This disc is the cooled front of a vacuum sensor head and faces a vapour source. 300 are needed a year. Origin: centre of the source face, z toward the rear.

- Rear face at z = 7. A cover sleeve of 80.4 mm bore slides over the rim.
- Axle foot, 8.03 h6 x 6.8 mm, at (0, 5); its 22 mm flange lies on the rear face.
- Spindle bush, 7.08 x 4 mm, from the rear at (0, -33.5); a 7.03 h6 plug, 2.5 mm long, closes the same place from the front.
- Crystal behind a window at (0, 26); 8 mm of it is exposed, with a 60 degree view.
- Two 5.5 mm sleeves round water tubes at (±11, -30), ending at z = 4.
- Bracket screws, 4-40 UNC, at (±5.1, -15) from the front.
- M3 cover screw, radial, at 135 degrees, z = 4.
- 50 W radiant heat; water 0.2 l/min at 4 bar; 2 mm particles pass; helium-tight.

The disc must take up 50 W and hold several seats true to one another. I turn it from 304L bar, 79.6 mm in diameter, which leaves 0.4 mm all round inside the sleeve, and mill the rest.

The water runs in a 3 x 3 mm horseshoe from one tube round the rim, across at y = 14 between axle and window, and back. It is milled from the front through a 5 mm wide, 1.5 mm deep rebate, whose ledge carries a welded lid. The sleeve sockets are 5.6 mm, for a 0.05 mm braze gap, and 3 mm deep. They break 0.5 mm into the channel, so 2.5 mm stays clear under the tube ends.

The axle and bush holes go right through, so both can be reamed in one set-up after brazing. The window narrows from 15 to 8 mm at 60 degrees. The bracket holes stop at 4.6 mm, which leaves the rear face closed.

The model, in CadQuery:

```python
"""Base."""

from math import hypot, sqrt
import cadquery as cq

EDGE = 0.3  # edge break
BRAZE = 0.1  # braze gap, on diameter
MODULE = 0.5
WHEEL_TEETH = 132
PINION_TEETH = 22
WHEEL_Y = 5
PINION_Y = WHEEL_Y - MODULE * (WHEEL_TEETH + PINION_TEETH) / 2
STATION_R = 21
WINDOW_Y = WHEEL_Y + STATION_R
BASE_D, BASE_T = 79.6, 7
LID_W = 5
LID_T = 1.5
CHANNEL_W, CHANNEL_H, CHANNEL_Y = 3, 3, 14
WINDOW_D, WINDOW_MOUTH_D, WINDOW_ANGLE = 8, 15, 60
MOUNT_X, MOUNT_Y, MOUNT_THREAD, MOUNT_L = 5.1, -15, 2.85, 4.6  # two 4-40 UNC holes in the face for the chamber's bracket
TUBE_X = 11
TUBE_Y = -30
SOCKET_H = 3
COLUMN_D = 5.5
BUSH_D = 7
AXLE_D = 8
CLAMP_SCREW = 3
CLAMP_L = 6
CLAMP_Z = 4
CLAMP_ANGLE = 135
TUBES = [(-TUBE_X, TUBE_Y), (TUBE_X, TUBE_Y)]
MOUNTS = [(-MOUNT_X, MOUNT_Y), (MOUNT_X, MOUNT_Y)]


def channel_path():
    """From one tube round the rim, across between axle and window, and back to the other."""
    r = hypot(TUBE_X, TUBE_Y)
    x = sqrt(r**2 - CHANNEL_Y**2)
    return (
        cq.Workplane("XY")
        .moveTo(*TUBES[0])
        .threePointArc((-r, 0), (-x, CHANNEL_Y))
        .lineTo(x, CHANNEL_Y)
        .threePointArc((r, 0), TUBES[1])
    )


def channel_strip(width, depth):
    return channel_path().offset2D(width / 2).extrude(depth)


rebate = channel_strip(LID_W, LID_T)
channel = channel_strip(CHANNEL_W, LID_T + CHANNEL_H)
mounts = cq.Workplane("XY").pushPoints(MOUNTS).circle(MOUNT_THREAD / 2).extrude(MOUNT_L)
clamp = (
    cq.Workplane("YZ", origin=(BASE_D / 2 - CLAMP_L, 0, CLAMP_Z))
    .circle(CLAMP_SCREW / 2)
    .extrude(CLAMP_L + EDGE)
    .rotate((0, 0, 0), (0, 0, 1), CLAMP_ANGLE)
)

base = (
    cq.Workplane("XY")
    .circle(BASE_D / 2)
    .extrude(BASE_T)
    .edges("%CIRCLE")
    .chamfer(EDGE)
    .cut(rebate)
    .cut(channel)
    .faces("<Z")
    .workplane(origin=(0, WINDOW_Y, 0))
    .cskHole(WINDOW_D, WINDOW_MOUTH_D, WINDOW_ANGLE)
    .faces(">Z")
    .workplane(origin=(0, 0, 0))
    .pushPoints([(0, WHEEL_Y)])
    .hole(AXLE_D)
    .pushPoints([(0, PINION_Y)])
    .hole(BUSH_D)
    .pushPoints(TUBES)
    .hole(COLUMN_D + BRAZE, SOCKET_H)
    .cut(mounts)
    .cut(clamp)
)

result = base
```
